A quadcopter's frame needs a lid that covers the wires in its arms and keeps four motors seated, even when a crash throws one upward with 6 N. With the datum at the centre of the frame's top, the tray is 48.6 × 38 mm and the arms are 4 mm wide channels, with motor cups 8.8 mm across at x ±51, z 0 and y ±47, z −6; the wing arms' tops fall to −3.5 between y 19.3 and 23.3, and to −6 between 33 and 36. Each 7 mm motor stands 5.6 mm out of its cup and turns a 4 mm hub above, each cup has two barbs across the arm, 2 mm wide, reaching 5 mm from the axis and catching 4.3 mm below the rim, screws from a cover pass at x ±21.6, y ±10.8, and a foam pad must hang over a sensor at x 7.7, y 5.5; 50,000 a year. The frame has peg holes, 1.3 mm wide and 2.7 mm deep, at x ±30, y ±2.7, z 0 and at x ±2.7, y ±26, z −3.5, and a 5 mm slot for a switch in its side wall at x 8.5, y −19, which the lid must close from the top down to z −4.2. A foam airframe sits on the lid. The front and rear propellers turn clockwise, the other two anticlockwise, and the arms must show which belongs where.

One PA6 moulding does all of this, since it can bend over the barbs and then stay put. A 0.9 mm plate covers the tray, with four openings over the board; a tab in one of them carries the sensor's pad. Strips follow the arms' steps, and a tongue under each keys it into the channel.

Over each motor the strip ends in a cap with 0.2 mm of play above the can. Four crush ribs leave 6.8 mm and grip the can's head, and a 4.4 mm hole clears the hub. Two loops, 0.9 mm thick, snap over the barbs. They bend by 0.5 mm over about 4.5 mm, a strain of 1.5 × 0.9 × 0.5 / 4.5² = 3.3%, which nylon takes. In the crash each loop pulls with 3 N on two legs that narrow to 1.04 × 0.9 mm, only 1.6 MPa. The loops' windows are open upward, so the mould needs no slides.

The model, in FreeCAD:

```python
"""Frame lid. The origin lies 23 mm below the centre of the frame's top, so z 23 here is the brief's z 0."""

import math
import FreeCAD as App
import Part
from FreeCAD import Vector

LONG_ARM = 51  # centre to the front and rear rotor
WING_ARM = 47  # centre to a wing rotor
SEAM = 23  # where frame and frame lid meet
WING_SEAM = 17  # the same at the wing motors, which stand lower
ARMS = {"front": (0, LONG_ARM, SEAM), "left": (90, WING_ARM, WING_SEAM), "rear": (180, LONG_ARM, SEAM), "right": (270, WING_ARM, WING_SEAM)}  # heading, length, seam at the cup
POST_X, POST_Y = 21.6, 10.8
POSTS = [(sx * POST_X, sy * POST_Y) for sx in (1, -1) for sy in (1, -1)]
WALL = 1
THIN = 0.9
DRAFT = 0.6
TRAY_L = 48.6
TRAY_W = 38
TRAY_R = 3
LID_Z = SEAM + THIN
OPENING_L, OPENING_W, OPENING_R = 35, 31, 3  # in the lid, over the board
GRIP_D = 2.6  # pin on the lid that it is gated on and held by
BITE_X, BITE_Y, BITE_SIZE = 19.5, 6, (0.7, 3.5, 0.5)  # ribs on the lid that press into the foam and take up its play
ARM_W = 4
WING_CRANK = [(19.3, SEAM), (23.3, 19.5), (33, 19.5), (36, WING_SEAM)]  # the seam along a wing arm: distance from the centre, z
TROUGH_W, TROUGH_DEPTH = 1.8, 0.4  # in a wing arm's strip, from the crank to the cap
TONGUE_W, TONGUE_H = 1.8, 0.6  # under each strip, keys it into the channel
CUP_D = 8.8
CUP_GRIP, CUP_RIB_D, CAP_RIB_H = 6.8, 1.2, 3  # four crush ribs in the cup grip the 7 mm can at its foot, and four in the cap at its head
CUP_SLOT_W = 1.5
CUP_SLOT_R = 3
LEAD_IN = 0.3
CAP_H, CAP_BORE, CAP_HOLE, CAP_SLOT_DEPTH = 6.7, 7.2, 4.4, 3.9
PLAY = 0.2  # under a barb, and for the shutter in its slot
LOOP_W, LOOP_T, LOOP_WINDOW, LOOP_ABOVE, LOOP_BELOW, LOOP_PLAY = 4.6, 0.9, 2.3, 1.5, 5.7, 0.1
BARB_CATCH = 4.3
PEG_REACH, PEG_SIDE, PEG_D, PEG_L = 21, 2.7, 1.3, 2.2  # from the rotor's axis, along and across the arm
BOSS_D = 3
SCREW_CLEAR = 1.7
BOARD_Z = 19.4
SWITCH_AT = (8.5, -15.7)
LEVER_SLOT = (5, 2.5)
SLIDE_SWITCH_MID = 1.85  # depth of the body's middle below the board
LEVER_Z = BOARD_Z - SLIDE_SWITCH_MID
BARO_AT = (7.7, 5.5)
BARO_TAB = 7
MARKS = {"front": 1, "rear": 1, "left": 2, "right": 2}
MARK_SIZE = (0.6, 1.8, 0.2)
MARK_PITCH = 1.2
ARM_MARK_AT = 17
ORIGIN = Vector(0, 0, 0)
Z_AXIS = Vector(0, 0, 1)


def tan(degrees):
    return math.tan(math.radians(degrees))


def on_arm(arm, along, across=0, z=0):
    """A point given along and across one of the four arms."""
    return App.Rotation(Z_AXIS, ARMS[arm][0]).multVec(Vector(along, across, z))


def rotor(arm, z=0):
    return on_arm(arm, ARMS[arm][1], 0, z)


def floor_box(size, x, y, z):
    """A box centred on x and y that stands on z."""
    length, width, height = size
    return Part.makeBox(length, width, height, Vector(x - length / 2, y - width / 2, z))


def side_prism(points, width):
    """A side view drawn out evenly to both sides."""
    outline = [Vector(x, -width / 2, z) for x, z in points]
    return Part.Face(Part.makePolygon(outline + outline[:1])).extrude(Vector(0, width, 0))


def rectangle(length, width, radius, z, at):
    """The outline of a rectangle, with rounded corners if it has a radius."""
    x, y = length / 2 - radius, width / 2 - radius
    corners = [Vector(at[0] + sx * x, at[1] + sy * y, z) for sx, sy in ((1, 1), (-1, 1), (-1, -1), (1, -1))]
    if not radius:
        return Part.makePolygon(corners + corners[:1])
    arcs = [Part.makeCircle(radius, corner, Z_AXIS, 90 * k, 90 * k + 90) for k, corner in enumerate(corners)]
    edges = []
    for arc, following in zip(arcs, arcs[1:] + arcs[:1]):
        edges += [arc, Part.makeLine(arc.Vertexes[-1].Point, following.Vertexes[0].Point)]
    return Part.Wire(edges)


def taper_box(length, width, radius, z0, z1, draft, at=(0, 0)):
    """A block that has its size at z0 and narrows toward z1; a negative draft widens it."""
    less = abs(z1 - z0) * tan(draft)
    start = rectangle(length, width, radius, z0, at)
    end = rectangle(length - 2 * less, width - 2 * less, radius - less if radius else 0, z1, at)
    return Part.makeLoft([start, end], True, True)


def taper_pin(d, z0, z1, draft, at=(0, 0)):
    """A round pin that has its size at z0 and narrows toward z1; a negative draft widens it."""
    height = abs(z1 - z0)
    return Part.makeCone(d / 2, d / 2 - height * tan(draft), height, Vector(at[0], at[1], z0), Vector(0, 0, z1 - z0))


def seam_line(arm):
    """The seam along an arm, from the centre outward: distance, z."""
    crank = WING_CRANK if ARMS[arm][2] == WING_SEAM else []
    return [(0, SEAM), *crank, (80, ARMS[arm][2])]


def peg_places(arm):
    """The two pegs at an arm's root, on the seam."""
    _, length, seam = ARMS[arm]
    return [on_arm(arm, length - PEG_REACH, side * PEG_SIDE, WING_CRANK[1][1] if seam == WING_SEAM else SEAM) for side in (1, -1)]


def at_cup(arm):
    """The middle of a motor cup on its seam, with x along the arm."""
    return App.Placement(rotor(arm, ARMS[arm][2]), App.Rotation(Z_AXIS, ARMS[arm][0]))


def on_cups(*shapes):
    return [shape.transformed(at_cup(arm).toMatrix()) for arm in ARMS for shape in shapes]


def crush_ribs(count, grip, d, z0, z1, lead_in):
    """Round ribs in a bore that leave the diameter `grip` free at z0, and run down to their tapered ends at z1."""
    x, end = (grip + d) / 2, z1 + lead_in
    rib = Part.makeCylinder(d / 2, z0 - end, Vector(x, 0, end))
    rib = rib.fuse(Part.makeCone(d / 8, d / 2, lead_in, Vector(x, 0, z1)))
    return [rib.rotated(ORIGIN, Z_AXIS, (k + 0.5) * 360 / count) for k in range(count)]


def loop_inside():
    """The face of a loop that slides over the barb, with its lead-in."""
    inner = CUP_D / 2 + LOOP_PLAY
    return [(inner, 0), (inner + 0.05, -LOOP_BELOW + 0.5), (inner + 0.25, -LOOP_BELOW)]


def motor_cap():
    """The outside of a cap, with the two loops that snap over the cup's barbs."""
    inner = CUP_D / 2 + LOOP_PLAY
    cap = taper_pin(CUP_D, 0, CAP_H, DRAFT)
    cap = cap.makeFillet(0.4, [e for e in cap.Edges if e.CenterOfMass.z > CAP_H - 0.01])
    loop = [(inner - 1.2, 0), *loop_inside(), (inner + LOOP_T + 0.1, -LOOP_BELOW), (inner + LOOP_T, LOOP_ABOVE - 1), (inner - 1.2, LOOP_ABOVE + 1)]
    ear = side_prism(loop, 2 * LOOP_W).rotated(ORIGIN, Z_AXIS, 90)
    ear = ear.common(taper_box(LOOP_W, 40, 0, -LOOP_BELOW, CAP_H, DRAFT))
    ear = ear.cut(taper_box(LOOP_WINDOW, 20, 0, -BARB_CATCH - PLAY, CAP_H, -DRAFT))
    return cap.fuse([ear, ear.mirror(ORIGIN, Vector(0, 1, 0))])


def cap_bore():
    roof = CAP_H - THIN
    bore = taper_pin(CAP_BORE, 0, roof, DRAFT)
    bore = bore.cut(crush_ribs(4, CUP_GRIP, CUP_RIB_D, roof + 1, roof - CAP_RIB_H, 1))
    return bore.fuse(taper_pin(CAP_HOLE, roof, CAP_H, 1))


def cap_slots():
    floor = CAP_H - CAP_SLOT_DEPTH
    slot = taper_box(2, CUP_SLOT_W, 0, floor, CAP_H + 1, -1, (CUP_SLOT_R + 1.2, 0))
    long_edges = [e for e in slot.Edges if abs(e.CenterOfMass.z - floor) < 0.01 and abs(e.CenterOfMass.y) > 0.1]
    slot = slot.makeFillet(CUP_SLOT_W / 2 - 0.1, long_edges)
    return [slot.rotated(ORIGIN, Z_AXIS, 90 * k) for k in range(4)]


def hand_marks(count, along):
    """Where the bars stand that tell the two hands apart."""
    return [along + (k - (count - 1) / 2) * MARK_PITCH for k in range(count)]


def arm_strip(arm):
    """The strip that covers an arm's channel, with its tongue and the mark of the propeller that belongs there."""
    heading, length, seam = ARMS[arm]
    wing, cap = seam == WING_SEAM, length - CUP_D / 2 - LEAD_IN
    under = [(TRAY_W / 2 - WALL, SEAM), *seam_line(arm)[1:-1], (length, seam)]
    over = [(r + 0.5 * (0 < k < len(under) - 1), z + THIN) for k, (r, z) in enumerate(under)]
    start = WING_CRANK[-1][0] if wing else length - PEG_REACH
    strip = side_prism(under + over[::-1], 2 * ARM_W)
    strip = strip.common(taper_box(200, ARM_W, 0, seam, SEAM + 2 * WALL, DRAFT))
    strip = strip.fuse(taper_box(cap - start, TONGUE_W, 0, seam, seam - TONGUE_H, 5, ((cap + start) / 2, 0)))
    if wing:
        strip = strip.cut(taper_box(cap - start + 0.5, TROUGH_W, 0, seam + THIN - TROUGH_DEPTH, SEAM, -1, ((cap + start + 0.5) / 2, 0)))
    mark_z = (WING_CRANK[1][1] if wing else seam) + THIN
    strip = strip.fuse([floor_box(MARK_SIZE, r, 0, mark_z) for r in hand_marks(MARKS[arm], length - ARM_MARK_AT)])
    return strip.rotated(ORIGIN, Z_AXIS, heading)


def lid_openings():
    """Four openings over the board; the cross between them ties opposite strips together."""
    length, width = (OPENING_L - ARM_W) / 2, (OPENING_W - ARM_W) / 2
    return [taper_box(length, width, OPENING_R, SEAM, LID_Z, -1, (sx * (ARM_W + length) / 2, sy * (ARM_W + width) / 2)) for sx in (1, -1) for sy in (1, -1)]


def make_frame_lid():
    pegs = [p for arm in ARMS for p in peg_places(arm)]
    lid = taper_box(TRAY_L, TRAY_W, TRAY_R, SEAM, LID_Z, 1).fuse(taper_pin(GRIP_D, LID_Z, SEAM + CAP_H, 2))
    lid = lid.fuse([arm_strip(arm) for arm in ARMS] + on_cups(motor_cap()) + [taper_pin(BOSS_D, p.z, p.z + THIN, 1, (p.x, p.y)) for p in pegs])
    lid = lid.cut([*lid_openings(), *on_cups(cap_bore(), *cap_slots())])
    x, y = (middle + BARO_TAB / 2 for middle in BARO_AT)
    lid = lid.fuse(taper_box(x, y, 1, SEAM, LID_Z, 1, (x / 2, y / 2)))  # carries the barometer's pad
    shutter = taper_box(LEVER_SLOT[0] - PLAY, WALL, 0, SEAM, LEVER_Z + LEVER_SLOT[1] / 2, DRAFT, (SWITCH_AT[0], -TRAY_W / 2 + WALL / 2 + 0.1))  # closes the slot over the switch
    lid = lid.fuse([shutter] + [taper_pin(PEG_D, p.z, p.z - PEG_L, 1, (p.x, p.y)) for p in pegs])
    lid = lid.cut([Part.makeCylinder(SCREW_CLEAR / 2, THIN, Vector(x, y, SEAM)) for x, y in POSTS])
    lid = lid.fuse([floor_box(BITE_SIZE, sx * BITE_X, sy * BITE_Y, LID_Z) for sx in (1, -1) for sy in (1, -1)])
    return lid.removeSplitter()


result = make_frame_lid()
Part.show(result)
```
